This end block closes one side of an air-driven chemical pump and houses its air valve. Datum: centre of the joint face; x outward, y rearward, z up, in mm.

- Covers a body face of 180 (y) x 170 (z).
- Seven M8 rods at (y,z) (±22,70), (±74,17), (±71,-36), (18,-71), with washers 23 across.
- An O-ring 123 x 2.5 presses a diaphragm's rim; its 54 hub moves out to x=10.
- Air tubes enter 8 deep: 12 diameter at (53,-58) to the far chamber, 6 at (-38,-78) for signal.
- Valve cartridge 27.9 x 93 on O-rings, along y from -67, at x=42, z=-7. Ports at y: supply -38 and 10, near chamber -26, exhaust -14, far chamber -2, signal -59. An M32 x 1.5 cap closes its front and carries the exhaust's muffler, 47 across, on the front face.
- Pilot seat at x=28, (5,18), passing supply to signal. Its poppet, 10 across, goes in from outside; the hub pushes its 4.9 stem, which a 3.2 x 1 O-ring seals.
- 1/4 NPT air inlet in front; 1/4 NPT leak probe into the chamber.
- 4.1 bar with cold liquid, 2 bar at 100 C; acid fumes; 500 a year.

The block only meets air and fumes, so PP serves. Hot liquid brings it near 100 C, the top of PP's range, so the limit of 2 bar there must be kept. It is 72 mm thick, which would sink and void in a mould, so it is milled from plate and drilled.

The chamber recess is 116 mm across and 11 mm deep, which leaves 1 mm beyond the hub. Around it a gland 2 mm deep squeezes the 2.5 mm rim ring by 20%.

The cartridge lies across the block in a 28 mm bore. Straight drillings, mostly 7 and 8 mm, link its ports to the inlet, pilot, chamber, tubes and muffler. The deepest 8 mm one runs 94 mm, just under 12 diameters. Ten of those that start from outside faces have a 9 x 6 mm counterbore for a plug.

The cartridge bore, the tube glands and the pilot stem's hole have 20 degree lead-ins, rounded into the sealing face, so that O-rings are not cut on entry. The stem's ring is about 5.3 mm across, and a plain step from the 7 mm throat to its 5 mm hole would cut it, so the lead-in there is 2 mm long and 6.5 mm at its mouth. The signal drilling breaks into the first 1.3 mm of this lead-in, but the ring first touches it 1.6 mm in. The cartridge's rings also slide past the six drillings that open into its bore, and bulge into each mouth, where a sharp edge would shave them. So a deburring cutter rounds these edges by 0.3 mm after drilling; the program notes this edge finish and does not model it. The washers sit in wells 23.5 mm across and 13 mm deep, grooved near the mouth for snap-in caps.

The part in CadQuery (millimetres):

```python
"""Valve head, the left one of the pump's two heads (s = -1).

The origin is the pump's centre, so the joint face is at x = -53 and outward is -x; y and z are as in the brief.
"""

from math import radians, tan
import cadquery as cq

BODY_W, HEAD_W, DEPTH, HEIGHT, EDGE_R = 106, 72, 180, 170, 10
JOINT, SIDE, BACK, TOP = BODY_W / 2, BODY_W / 2 + HEAD_W, DEPTH / 2, HEIGHT / 2
RODS = [(-22, 70), (22, 70), (-74, 17), (74, 17), (-71, -36), (71, -36), (18, -71)]
ROD_HOLE = 9
WELL_D = 23.5
WELL_H = {-1: 13, 1: 50}
WELL_LIP, WELL_GROOVE_D, WELL_GROOVE_W = 1, 24.3, 4  # the caps snap in here
M32 = (32, 1.5)
NPT_1_4 = (13.6, 1.411)
NPT_1_4_CORE = 11.4
SQUEEZE = 0.2  # of the cord, at the O-ring that presses the diaphragm's rim down from the air side
LEAD_ANGLE, LEAD_L, GLAND_LEAD_L, PILOT_LEAD_L, LEAD_R = 20, 1.5, 1, 2, 1  # rounded lead-ins for the radial O-rings, ISO 3601-2
LEAD_TAPER = 2 * tan(radians(LEAD_ANGLE))  # on the diameter
RIM_RING, RIM_GLAND_W = (123, 2.5), 3.3
CHAMBER_D, CHAMBER_R, LIP_R, AIR_DEPTH, LEAK_PORT = 116, 4, 2, 11, (-27, -42)
AIR_X = -104
AIR_Z = 54
SPOOL_X = -95
SPOOL_Y = -14
SPOOL_Z = -7
SPOOL_D = 16
SLEEVE_D = 28
SLEEVE_FRONT = -53
SLEEVE_REAR = 40
PORT_PITCH = 12
SIGNAL_AT = -45
EXHAUST_D = 33
EXHAUST_L = 11
SLEEVE_L, SLEEVE_IN = SLEEVE_REAR - SLEEVE_FRONT, BACK + SPOOL_Y + SLEEVE_FRONT
PILOT_Y = 5
PILOT_Z = 18
PILOT_BORE = NPT_1_4_CORE
PILOT_HOLE = 5
PILOT_SEAT, THROAT_D, THROAT_L = 81, 7, 10
PIPE_PLUG_L = 12
MAIN_D, SIGNAL_D, BREATHER_D, BLEED_D, EXHAUST_Z, EXHAUST_Y = 8, 7, 6, 1, -66, -83
CROSS_X = -92
SIGNAL_X = -78
THROAT_X = 74


class Transfer:
    def __init__(self, y, z, d, bore):
        self.y, self.z, self.d, self.bore = y, z, d, bore


POWER, SIGNAL = Transfer(53, -58, 12, 9), Transfer(-38, -78, 6, 4)
TUBE_IN, GLAND_W, GLAND_H = 8, 1.55, 2.5
BUNG_D, BUNG_L = 9, 6


class Bore:
    def __init__(self, face, at, d, depth, flat=False, thread=None, thread_l=0, lead=0):
        self.face, self.at, self.d, self.depth = face, at, d, depth
        self.flat, self.thread, self.thread_l, self.lead = flat, thread, thread_l, lead


DRILL_POINT = 0.18
NORMAL = {"+X": (1, 0, 0), "-X": (-1, 0, 0), "+Y": (0, 1, 0), "-Y": (0, -1, 0), "+Z": (0, 0, 1), "-Z": (0, 0, -1)}


def plugged(face, at, d, depth):
    return [Bore(face, at, d, depth), Bore(face, at, BUNG_D, BUNG_L, True)]


def head_bores(s):
    """What both heads have: rod holes, the pilot's bore, a port for a leak probe and sockets for the transfer tubes."""
    inner, outer = ("-X", "+X")[::s]
    pilot = (-s * PILOT_Y, -s * PILOT_Z)
    return [*[Bore(inner, (s * JOINT, *rod), ROD_HOLE, HEAD_W - WELL_H[s] + 1) for rod in RODS],
            *[Bore(outer, (s * SIDE, *rod), WELL_D, WELL_H[s], True) for rod in RODS],
            Bore(outer, (s * SIDE, *pilot), PILOT_BORE, SIDE - PILOT_SEAT, True, NPT_1_4, PIPE_PLUG_L + 3),
            Bore(outer, (s * PILOT_SEAT, *pilot), THROAT_D, THROAT_L, True),
            Bore(outer, (s * (PILOT_SEAT - THROAT_L), *pilot), PILOT_HOLE, PILOT_SEAT - THROAT_L - JOINT + 1, True, lead=PILOT_LEAD_L),
            Bore(outer, (s * SIDE, *LEAK_PORT), NPT_1_4_CORE, HEAD_W - AIR_DEPTH + 1, False, NPT_1_4, PIPE_PLUG_L + 3),
            *[Bore(inner, (s * JOINT, t.y, t.z), d, depth, True, lead=lead) for t in (POWER, SIGNAL)
              for d, depth, lead in ((t.d + 0.2, TUBE_IN, 0), (t.d + 2 * GLAND_W, GLAND_H, GLAND_LEAD_L))]]


RISE, DROP = TOP + SPOOL_Z - 4, TOP - SPOOL_Z - 4  # from the bottom and the top into the sleeve's bore
VALVE_HEAD_BORES = [
    *head_bores(-1),
    # the sleeve's bore; after drilling, the six mouths in its wall are deburred to a 0.3 round (not modelled), as the sleeve's rings slide past them
    Bore("-Y", (SPOOL_X, SLEEVE_IN - BACK, SPOOL_Z), SLEEVE_D, SLEEVE_L, True, lead=LEAD_L),
    Bore("-Y", (SPOOL_X, -BACK, SPOOL_Z), EXHAUST_D, EXHAUST_L, True),
    Bore("-Y", (SPOOL_X, EXHAUST_L - BACK, SPOOL_Z), M32[0] - M32[1], SLEEVE_IN - EXHAUST_L, True, M32, SLEEVE_IN - EXHAUST_L - 2.5),
    # the spool's rear end breathes here, and a rod pushes the sleeve out
    Bore("+Y", (SPOOL_X, BACK, SPOOL_Z - SPOOL_D / 2 - 1), BREATHER_D, BACK - SPOOL_Y - SLEEVE_REAR + 1),
    # supply, to the two outer ports and the pilot
    Bore("-Y", (AIR_X, -BACK, AIR_Z), NPT_1_4_CORE, BACK + SPOOL_Y + 2 * PORT_PITCH + 2, False, NPT_1_4, 15),
    *plugged("+Z", (AIR_X, SPOOL_Y - 2 * PORT_PITCH, TOP), MAIN_D, DROP),
    *plugged("+Z", (AIR_X, SPOOL_Y + 2 * PORT_PITCH, TOP), MAIN_D, DROP),
    # front working port, to this head's chamber
    Bore("+X", (-JOINT, SPOOL_Y - PORT_PITCH, SPOOL_Z), MAIN_D, -SPOOL_X - JOINT),
    # rear working port, to the other head
    *plugged("-Z", (CROSS_X, SPOOL_Y + PORT_PITCH, -TOP), MAIN_D, RISE),
    *plugged("+Y", (CROSS_X, BACK, POWER.z), MAIN_D, BACK - SPOOL_Y - PORT_PITCH + 1),
    Bore("+X", (-JOINT, POWER.y, POWER.z), MAIN_D, -CROSS_X - JOINT),
    # middle port, to the muffler
    *plugged("-Z", (AIR_X, SPOOL_Y, -TOP), MAIN_D, RISE),
    *plugged("-Y", (AIR_X, -BACK, EXHAUST_Z), MAIN_D, BACK + SPOOL_Y + 1),
    *plugged("-Z", (AIR_X, EXHAUST_Y, -TOP), MAIN_D, RISE),
    # signal air, from this head's pilot to the piston and on to the other pilot; it bleeds into this head's chamber
    *plugged("-Z", (-THROAT_X, PILOT_Y, -TOP), MAIN_D + 0.6, TOP + PILOT_Z - 2),
    Bore("+X", (-JOINT - AIR_DEPTH, PILOT_Y, 0), BLEED_D, THROAT_X - JOINT - AIR_DEPTH - 3),
    *plugged("-Z", (SPOOL_X + SLEEVE_D / 2 - 1, SPOOL_Y + SIGNAL_AT, -TOP), SIGNAL_D, TOP + SPOOL_Z),
    *plugged("-Y", (SIGNAL_X, -BACK, SIGNAL.z), MAIN_D, BACK + PILOT_Y - 1),
    Bore("+X", (-JOINT, SIGNAL.y, SIGNAL.z), SIGNAL.bore, -SIGNAL_X - JOINT)]


def turned(*corners):
    """A round piece about Z from the corners (diameter, z) or (diameter, z, fillet) of its section."""
    points = [(c[0] / 2, c[1]) for c in corners]
    half = cq.Sketch().polygon(points + points[:1])
    for d, z, r in (c for c in corners if len(c) == 3):
        half = half.vertices(cq.selectors.NearestToPointSelector((d / 2, z, 0))).fillet(r).reset()
    return cq.Workplane("XZ").placeSketch(half).revolve(360, (0, 0, 0), (0, 1, 0))


def block(x, width, bores):
    """The outline that body and heads share, with its holes."""
    piece = cq.Workplane(origin=(x, 0, 0)).box(width, DEPTH, HEIGHT).edges("|X and >Z").fillet(EDGE_R)
    for b in bores:
        plane = cq.Plane(origin=b.at, normal=NORMAL[b.face])
        if b.lead:
            hole = turned((0, -b.depth), (b.d, -b.depth), (b.d, -b.lead, LEAD_R), (b.d + LEAD_TAPER * b.lead, 0), (0, 0))
        else:
            point = 0 if b.flat else DRILL_POINT * b.d
            hole = turned((0, -b.depth - point), (b.d, -b.depth), (b.d, 0), (0, 0))
        piece = piece.cut(hole.val().moved(cq.Location(plane)))
        if b.thread:
            piece = piece.cut(cq.Workplane(plane).circle(b.thread[0] / 2).extrude(-b.thread_l))
    return piece


s = -1
bores = VALVE_HEAD_BORES

floor = JOINT + AIR_DEPTH
gland_d, gland = RIM_RING[0] + 2 * RIM_GLAND_W, JOINT + RIM_RING[1] * (1 - SQUEEZE)
chamber = turned((0, 0), (gland_d, 0), (gland_d, gland), (RIM_RING[0], gland), (RIM_RING[0], JOINT),
                 (CHAMBER_D, JOINT, LIP_R), (CHAMBER_D, floor, CHAMBER_R), (0, floor))
grooves = (cq.Workplane("YZ", origin=(s * (SIDE - WELL_LIP), 0, 0))
           .pushPoints(RODS).circle(WELL_GROOVE_D / 2).extrude(-s * WELL_GROOVE_W))

result = (block(s * (JOINT + HEAD_W / 2), HEAD_W, bores)
          .cut(chamber.rotate((0, 0, 0), (0, 1, 0), s * 90))
          .cut(grooves))
```
